- Job: spread the load of one leg of a roller stand on a workshop floor.
- Datum: the floor, on the leg's axis.
- Screw: stands on the foot with a ball end of 10 mm radius and turns while the foot stays still. A 12 mm spigot below the ball reaches 7 mm under the foot's top face. A circlip about 18 mm across, on the spigot, keeps the foot on when lifted.
- Floor: concrete, sloping by up to 3 degrees under the foot; the screw stays upright.
- Load: 2.4 kN down.
- Room: top face at most 20 mm above the floor; at most 190 mm across.
- Chips, oil and coolant on the floor.
- Needed: 12,000 a year.

The foot needs a hollow underneath for the spigot and circlip, a wide edge on the floor and a seat for the ball. A shallow cone gives all three from one sheet. It is blanked and pressed from 2.66 mm DC01, with generous radii and an even wall.

- It is 100 mm across with a flat rim. The rim's flat part presses on the floor with about 1.1 N/mm² at 2.4 kN.
- At 18 mm high it keeps the spigot's end 11 mm off the floor.
- The flat top has a 13.5 mm hole with a 90 degree countersink, 15.5 mm across. The ball touches it on a ring 14 mm across, inside the countersink.
- The hole leaves 0.75 mm round the spigot. The plate's lower edge is 9 mm below the ball's centre, so the foot can tilt 4.5 degrees before it touches.

It is powder coated black against the coolant.

CAD program (CadQuery, mm):

```python
"""Foot."""

import math
import cadquery as cq

SHEET = 2.66  # 12 gauge
FOOT_SEAT = 15.5
FOOT_HOLE = 13.5
FOOT_D, FOOT_H, FOOT_RIM, FOOT_TOP, FOOT_RADIUS = 100, 18, 9, 24, 6


def corners_at(first, second):
    return cq.selectors.NearestToPointSelector((*first, 0)) + cq.selectors.NearestToPointSelector((*second, 0))


def make_foot_shell(rim_d):
    """A shallow cone with a flat top and a flat rim, which lies on z = 0."""
    top, base = FOOT_TOP / 2, FOOT_D / 2 - FOOT_RIM
    inset = SHEET * math.tan(math.atan2(FOOT_H - SHEET, base - top) / 2)
    upper = [(top, FOOT_H), (base, SHEET)]
    lower = [(top - inset, FOOT_H - SHEET), (base - inset, 0)]
    points = [(0, FOOT_H - SHEET), *lower, (rim_d / 2, 0), (rim_d / 2, SHEET), *upper[::-1], (0, FOOT_H)]
    wall = (
        cq.Sketch()
        .polygon([*points, points[0]])
        .vertices(corners_at(lower[0], upper[1]))
        .fillet(FOOT_RADIUS)
        .reset()
        .vertices(corners_at(upper[0], lower[1]))
        .fillet(FOOT_RADIUS + SHEET)
        .reset()
    )
    return cq.Workplane("XZ").placeSketch(wall).revolve(360, (0, 0, 0), (0, 1, 0))


foot = (
    make_foot_shell(FOOT_D)
    .faces(">Z")
    .workplane(origin=(0, 0, FOOT_H))
    .cskHole(FOOT_HOLE, FOOT_SEAT, 90)
)

result = foot
```
